- Holds an infrared emitter at a side port of a toy's translucent shell. Its light must leave only through the port, since stray light inside would blind the toy's receiver.
- Emitter: 3.0 across, 5.2 long, domed tip, with a 3.8 mm flange, 1.0 thick, at its back. It is pushed in from behind by hand.
- Datum: the shell's outer face, depth 0. The wall is 0.9 thick, with a port 5.1 across that is open below until the lower shell closes it.
- The lower shell has a saddle of 5.0 diameter under the port, and a support 7 wide at a depth of 2.2, which rises to the port's axis and is hollowed to the same diameter.
- No screws or glue. It must not slide in or out when poked with a finger.
- 800,000 a year.

A soft black part can seal, grip and block light at once, so I mould it in black TPE.

The body is a sleeve 5.0 mm across and 5.5 long, which fills the port and ends 0.2 mm behind the shell's face. Its bore is 2.7 mm, 0.3 under the emitter, so friction alone holds the emitter, and the emitter's flange stops against the sleeve's back. The lens then lies 1.3 mm behind the mouth, where the sleeve cuts off sideways light. From the lens forward the bore opens to 3.7 mm and leaves the beam free.

The sleeve covers only the 4.2 mm of the emitter ahead of its flange. The flange, 3.8 mm across and 1.0 thick, stands behind the sleeve, and its resin passes infrared, so left bare it would shine into the shell. I therefore have the flange's rim and whole back coated with a black lacquer that is opaque to infrared. The lacquer must also insulate, since it joins the emitter's two legs. It is dry before the emitter is pushed in, so it glues nothing, and the legs' ends stay clean for solder. This adds a coating step for every emitter.

Two ears, 7 mm across in all, 3 high and 1 thick, drop into the 1.3 mm between the wall and the support behind it. When the shells close they can shift by no more than the 0.3 mm left over, so a finger can push the hood neither into the shell nor out of it. The sleeve tapers behind the ears, so it leaves a mould parted there.

The part in build123d (millimetres):

```python
"""Sensor hood. Keeps an emitter's light off the receiver. Its mouth looks along +z, and x is upright. Its back lies on z = 0, 5.7 behind the shell's outer face."""

import math
from build123d import *

DRAFT = 1
LEAN = math.tan(math.radians(DRAFT))
EMITTER_D = 3  # its flange stays behind the sleeve, with rim and back lacquered black
HOOD_D = 5
HOOD_L = 5.5
HOOD_MOUTH = 2.6
EAR_W, EAR_H, EAR_T, EAR_BACK = 7, 3, 1, 1.9
HOOD_GRIP = 0.3


def level(z):
    return Plane.XY.offset(z)


def turned(profile, arc=360, start=0):
    """A ring from an outline of (radius, z) points."""
    with BuildPart() as ring:
        with BuildSketch(Plane.XZ.rotated((0, 0, start))):
            Polygon(*profile, align=None)
        revolve(axis=Axis.Z, revolution_arc=arc)
    return ring.part


ears = HOOD_L - EAR_BACK
with BuildPart() as hood:
    bore = (EMITTER_D - HOOD_GRIP) / 2
    add(turned([(bore, 0), (HOOD_D / 2 - ears * LEAN, 0), (HOOD_D / 2, ears), (HOOD_D / 2, HOOD_L), (bore + 0.5, HOOD_L), (bore, HOOD_L - HOOD_MOUTH)]))
    with BuildSketch(level(ears)):
        Rectangle(EAR_H, EAR_W)
        Circle(HOOD_D / 2 - 0.3, mode=Mode.SUBTRACT)
    extrude(amount=EAR_T)

result = hood.part
```
